A hardened 8 mm rod forms the digging point of a seed planter. A steel shin behind the rod takes the digging force. What is missing is the piece that holds the rod's upper end and sets its height, and that comes off when the point is worn. One is needed a year.

Datum: an M5 stud that stands up from the shin's flat top.
- Shin top: 8 mm wide, from 10.7 mm ahead of the stud to 9 mm behind it.
- Rod: upright, 15 mm ahead of the stud, with an M8 × 1.25 thread 22 mm long at its top. An M8 nut locks it from above. Its foot bends forward into a flat blade, which one M4 screw holds on a slanted seat on the shin.
- An M5 lock nut goes on the stud.
- The hubs on either side leave 94 mm between them.
- Load: only what steadies the rod. Soil and damp.

The rod stands ahead of the shin, so the holder is a short plate that rests on the shin's top and reaches forward over it. I laser-cut it from 6 mm S235 and paint it.

The M8 hole is tapped, which lets the rod's height be set before the nut locks it. The blade must face ahead, so the height changes in whole turns of 1.25 mm. I stop at the turn that leaves the plate just above the shin's top with the blade on its seat, and fill the gap, less than 1.25 mm, with shim washers on the stud. Six millimetres gives nearly five threads, enough for a joint that only steadies the rod. The stud's hole is a plain 5.5 mm, so once the M5 nut and the blade's screw are out, plate and rod lift off the shin together.

At 15 mm apart, the two nuts clear each other by about 3 mm across their corners. The plate is 36 mm long and ends level with the shin's back; ahead of the rod it keeps 8 mm of metal to the hole's edge. It is 38 mm wide with 3 mm corners.

CAD program (OpenSCAD, mm):

```openscad
// Holder for the rod's upper end. The stud's axis is at x = 0, y = -43; -y points ahead, and z = 0 is the underside.

$fn = 96;

M5 = 5.5;
OPENER_Y = -58;
OPENER_D = 8;
TONGUE_W = 38;
TONGUE_T = 6;
TONGUE_TIP = -70;
STUD_Y = -43;
SHIN_BACK = -34;
CORNER_R = 3;

eps = 0.01;

holes = [[0, OPENER_Y, OPENER_D], [0, STUD_Y, M5]];

module outline() {
    offset(r = CORNER_R)
        offset(delta = -CORNER_R)
            translate([-TONGUE_W / 2, TONGUE_TIP])
                square([TONGUE_W, SHIN_BACK - TONGUE_TIP]);
}

difference() {
    linear_extrude(height = TONGUE_T)
        outline();
    for (h = holes)
        translate([h[0], h[1], -eps])
            cylinder(d = h[2], h = TONGUE_T + 2 * eps);
}
```
